This housing links a robot's roll axis (X, forward) to its bend axis (Y, left). Datum: where they cross.

Rear, x = −200: roll reducer, 16 M10 on a 120 mm circle. An 80 mm sleeve enters to x = −92, then 72 mm bearings to −64; shafts need 66 mm beyond.
Right, y = −70: bend reducer, spigot 160 × 22 mm, flange 208 mm, 16 M8 on 186 mm.
Left: the hand turns on a seal sleeve and bearing of 55 mm bore, from y = 74 to 102; a 42 mm shaft bearing sits inside, from y = 52, on a 0.5 mm shim.
Top: the pins of a zero gauge need two reamed seats, 6 mm wide and 8 mm deep, at x = −191, z = 85 and at y = 52, z = 70.

Mitre gears need a 120 mm room, greased, with a drain. Each reducer peaks at 2,300 N·m; 165 kg hangs 215 mm ahead. The hand folds 125° both ways, and its rear corner then passes x = −152, z = ±56. Abrasive dust outside; keep it light. 4,000 a year.

It is hollow in two directions and hangs far out on the arm, so I cast it in aluminium A356, in sand with cores. Three sides are then milled: rear, right and left.

The folding hand shapes the neck. From a round 170 mm flange it flattens to 136 wide and 96 high, so at x = −152 the hand's corner passes; a round neck of 136 mm would hit it. Round the 80 mm bore 8 mm of wall is left above and below. There the peak of 2,300 N·m and the payload's weight make 2,460 N·m, or 24 MPa.

The barrel is 208 mm where the bend reducer sits and 140 mm beyond, with 10 mm walls round the gear room. On the left it ends in a 55 mm journal, bored 42 mm for the shaft bearing, which leaves 6.5 mm.

Sixteen M10 at 22 kN, with friction of 0.15 at 60 mm radius, hold 3,170 N·m. A plugged thread underneath drains the grease, and two reamed seats on top take the gauge's pins.

The model, in CadQuery:

```python
"""Wrist housing."""

import math
import cadquery as cq

PITCH = {8: 1.25, 10: 1.5}
BEARINGS = {"6004": (20, 42, 12, 69), "6811": (55, 72, 9, 83)}  # open: bore, outside, width, grams
SHIM = 0.5  # the middle size of a set in steps of 0.02
LEAD_IN = 1
DRILL_POINT = 0.3
RUN_OUT = 3
J5_FLANGE, J5_SPIGOT, J5_BACK = 208, 160, 22
NECK = [(-200, 85, 85), (-182, 85, 85), (-150, 68, 48), (-30, 62, 48)]  # x, half width, half height
J5_Y = -70
BARREL = [(0, J5_Y), (J5_FLANGE / 2, J5_Y), (J5_FLANGE / 2, -42, 5), (70, -28, 8), (70, 72, 10), (0, 72)]
BARREL_ROOM = [(0, -60), (60, -60), (60, 47, 8), (18, 47), (18, 56), (0, 56)]
JOURNAL = [(63, 72, 74), (55, 74, 102)]  # diameter, y, y
NECK_BORE, NECK_SEAT_X, NECK_THROAT = 80, (-92, -64), 66
SHAFT_SEAT_Y = 52
PLUG_AT, PLUG_WALL = (0, -12, -71), 11
PORT_D, PORT_BOSS = 10, 22
GAUGE_SEAT = (6, 8)
GAUGE_SEATS = [(-191, 0, NECK[0][2]), (0, 52, BARREL[-2][0])]


def outline(points):
    """A face from corners (x, y) or (x, y, radius)."""
    sketch = cq.Sketch().polygon([p[:2] for p in points + points[:1]])
    for x, y, radius in [p for p in points if len(p) > 2]:
        sketch = sketch.reset().vertices(cq.selectors.NearestToPointSelector((x, y, 0))).fillet(radius)
    return sketch.reset()


def turned(profile):
    """A solid turned about the J5 axis, from (radius, y)."""
    return cq.Workplane("XY").placeSketch(outline(profile)).revolve(360, (0, 0, 0), (0, 1, 0))


def cutter(points):
    """A round tool along Z, from (radius, z)."""
    return cq.Workplane("XZ").polyline(points).close().revolve(360, (0, 0, 0), (0, 1, 0)).val()


def bore(d, depth, lead=LEAD_IN):
    """A round seat with a lead-in."""
    r = d / 2
    return cutter([(0, -depth), (r, -depth), (r, -lead), (r + lead, 0), (0, 0)])


def tapped(d, length, grip):
    """A blind thread for a screw that clamps the grip."""
    deep = math.ceil(length - grip + 2 * PITCH[d])
    core, floor = round(d - PITCH[d], 1), deep + RUN_OUT * PITCH[d]
    return cutter([(0, -floor - DRILL_POINT * core), (core / 2, -floor), (core / 2, -deep), (d / 2, -deep), (d / 2, 0), (0, 0)])


def jig_reamed(d, depth):
    """A hole reamed to the drill's cone."""
    return cutter([(0, -depth - DRILL_POINT * (d - 0.2)), (d / 2 - 0.1, -depth), (d / 2, -depth), (d / 2, 0), (0, 0)])


def placed(tool, places):
    return places.eachpoint(lambda loc: tool.moved(loc), useLocalCoordinates=True)


# Casting
sections = [
    cq.Sketch().rect(2 * wide, 2 * high).vertices().fillet(high - 2).reset().moved(cq.Location(cq.Vector(0, 0, x)))
    for x, wide, high in NECK
]
wrist = cq.Workplane("YZ").placeSketch(*sections).loft(ruled=True)
wrist = wrist.union(turned(BARREL))
wrist = wrist.union(cq.Workplane("XY", origin=PLUG_AT).circle(PORT_BOSS / 2).extrude(12))
for d, y0, y1 in JOURNAL:
    journal = cq.Workplane("ZX", origin=(0, y0, 0)).circle(d / 2).extrude(y1 - y0)
    wrist = wrist.union(journal.faces(">Y").edges().chamfer(LEAD_IN))
wrist = wrist.cut(turned(BARREL_ROOM))
wrist = wrist.cut(cq.Workplane("YZ", origin=(NECK[0][0], 0, 0)).circle(NECK_THROAT / 2).extrude(-NECK[0][0]))

# Bores
neck_end = cq.Workplane("ZY", origin=(NECK[0][0], 0, 0))
j5_face = cq.Workplane("XZ", origin=(0, J5_Y, 0))
journal_end = cq.Workplane("ZX", origin=(0, JOURNAL[1][2], 0))
wrist = wrist.cut(placed(bore(NECK_BORE, NECK_SEAT_X[0] - NECK[0][0]), neck_end))
wrist = wrist.cut(
    cq.Workplane("YZ", origin=(NECK_SEAT_X[0], 0, 0))
    .circle(BEARINGS["6811"][1] / 2)
    .extrude(NECK_SEAT_X[1] - NECK_SEAT_X[0])
)
wrist = wrist.cut(placed(bore(J5_SPIGOT, J5_BACK + 2), j5_face))
wrist = wrist.cut(placed(bore(BEARINGS["6004"][1], JOURNAL[1][2] - SHAFT_SEAT_Y + SHIM), journal_end))

# Screw holes for the J4 output and the J5 case
wrist = wrist.cut(placed(tapped(10, 80, 60), neck_end.polarArray(120 / 2, 180 / 16, 360, 16)))
wrist = wrist.cut(placed(tapped(8, 45, 29), j5_face.polarArray(186 / 2, 180 / 16, 360, 16)))

# Grease plug and gauge seats
wrist = wrist.cut(cq.Workplane("XY", origin=PLUG_AT).circle(PORT_D / 2).extrude(PLUG_WALL + 0.5))
for at in GAUGE_SEATS:
    wrist = wrist.cut(placed(jig_reamed(*GAUGE_SEAT), cq.Workplane("XY", origin=at)))

result = wrist
```
